When the table of an air slide reaches the end of its outward stroke, a block on its side must run against a fixed stop pad 6 mm across. Seen from the table's side wall and rear end, the pad's centre lies 9 mm outside the wall and must be met 25 mm from the rear end; the wall has a seat 18.6 mm long and 1 mm deep, centred at 15.75 mm, with M4 through threads at 11.5 and 20 mm that are 5.5 mm long and end against a hardened guide bar, on a line 0.7 mm above the pad's centre and 7.7 mm below the table's top. The blow reaches 500 N along the stroke, and 2,000 blocks a year are needed.

The block is 6061-T6, milled from flat bar in two set-ups and anodised. Its length of 18.5 mm fills the seat and puts the front face at 25 mm. It stands 13 mm from the seat's floor, so it reaches the pad's outer edge, and its 10 mm height covers the pad above and below.

The blow acts 10 mm from the seat's floor and tries to tip the block. The long foot keeps this mild: the front screw sees about 340 N. Two M4 screws at about 2.5 kN each hold 2 x 2,500 x 0.15 = 750 N by friction, more than the blow. The seat places the block and backs up the friction.

The heads sink into 4 mm counterbores, which leaves 9 mm under them. An M4 x 14 screw then enters the table by 5 mm and stops 0.5 mm short of the guide bar. All outer edges have 0.3 mm chamfers, which also ease the foot into the seat.

The model, in build123d:

```python
"""Striker. It stands on its seat at z = 0, and z points out of the table's side wall.

x runs forward from the block's middle, 15.75 mm from the table's rear end; y points up from the screws' line.
"""

import math
from collections import namedtuple
from build123d import *

Thread = namedtuple("Thread", "d pitch")
M2_5 = Thread(2.5, 0.45)
M3 = Thread(3, 0.5)
M4 = Thread(4, 0.7)
CLEAR = {M2_5: 2.7, M3: 3.4, M4: 4.5}
COUNTERBORE = {M3: 6, M4: 7.5}
DRILL_POINT = 140
LEAD = 0.3  # chamfer at the mouths of holes and seats, and on the edges of blocks
BURR = 0.2  # chamfer on sawn ends and counterbores
STRIKER_X = 15.75
STRIKER_L, STRIKER_H, STRIKER_T = 18.5, 10, 13
STRIKER_PITCH, STRIKER_HEAD_DEPTH = 8.5, 4


def outline(corners):
    """A face through corners (u, v), or (u, v, radius) where they are rounded."""
    with BuildSketch() as face:
        with BuildLine():
            Polyline([c[:2] for c in corners], close=True)
        make_face()
        for u, v, radius in (c for c in corners if len(c) == 3):
            fillet(face.vertices().sort_by_distance((u, v, 0))[0], radius)
    return face.sketch


def turned(profile):
    """A solid of revolution about z through (diameter, z)."""
    with BuildPart() as solid:
        with BuildSketch(Plane.XZ):
            add(outline([(d / 2, *rest) for d, *rest in profile]))
        revolve(axis=Axis.Z)
    return solid.part


def point(d):
    """Length of a drill's point."""
    return d / 2 / math.tan(math.radians(DRILL_POINT / 2))


def hole(*steps, lead=LEAD, pointed=False, exit_lead=0):
    """The room of a hole from z = 0 down, through steps (diameter, depth)."""
    mouth, (last, end) = steps[0][0], steps[-1]
    profile = [(0, 0), (mouth + 2 * lead, 0), (mouth, -lead)]
    for (d, depth), (smaller, _) in zip(steps, steps[1:]):
        profile += [(d, -depth), (smaller, -depth)]
    profile += [(last, exit_lead - end), (last + 2 * exit_lead, -end)] if exit_lead else [(last, -end)]
    return turned(profile + [(0, -end - point(last) * pointed)])


def counterbore(thread, head, through):
    return hole((COUNTERBORE[thread], head), (CLEAR[thread], through), lead=BURR)


def end_edges(part, axis):
    """The outer edges of the two end faces along an axis."""
    faces = part.faces().filter_by(axis).sort_by(axis)
    return faces[0].outer_wire().edges() + faces[-1].outer_wire().edges()


def broken(corners):
    """The outline with its square outside corners chamfered; corners run anticlockwise."""
    result = []
    for a, b, c in zip(corners[-1:] + corners, corners, corners[1:] + corners[:1]):
        back, on = (Vector(*b[:2]) - Vector(*a[:2])).normalized(), (Vector(*c[:2]) - Vector(*b[:2])).normalized()
        square = len(b) == 2 and back.cross(on).Z > 0.99
        result += [tuple(Vector(*b) + way * LEAD)[:2] for way in (-back, on)] if square else [b]
    return result


STRIKER_SCREW_X = (STRIKER_X - STRIKER_PITCH / 2, STRIKER_X + STRIKER_PITCH / 2)
STRIKER_OUTLINE = broken([(x * STRIKER_L / 2, y * STRIKER_H / 2) for x, y in ((-1, -1), (1, -1), (1, 1), (-1, 1))])

with BuildPart() as striker:
    with BuildSketch():
        add(outline(STRIKER_OUTLINE))
    extrude(amount=STRIKER_T)
    chamfer(end_edges(striker, Axis.Z), LEAD)
    with Locations(*[(x - STRIKER_X, 0, STRIKER_T) for x in STRIKER_SCREW_X]):
        add(counterbore(M4, STRIKER_HEAD_DEPTH, STRIKER_T), mode=Mode.SUBTRACT)

result = striker.part
```
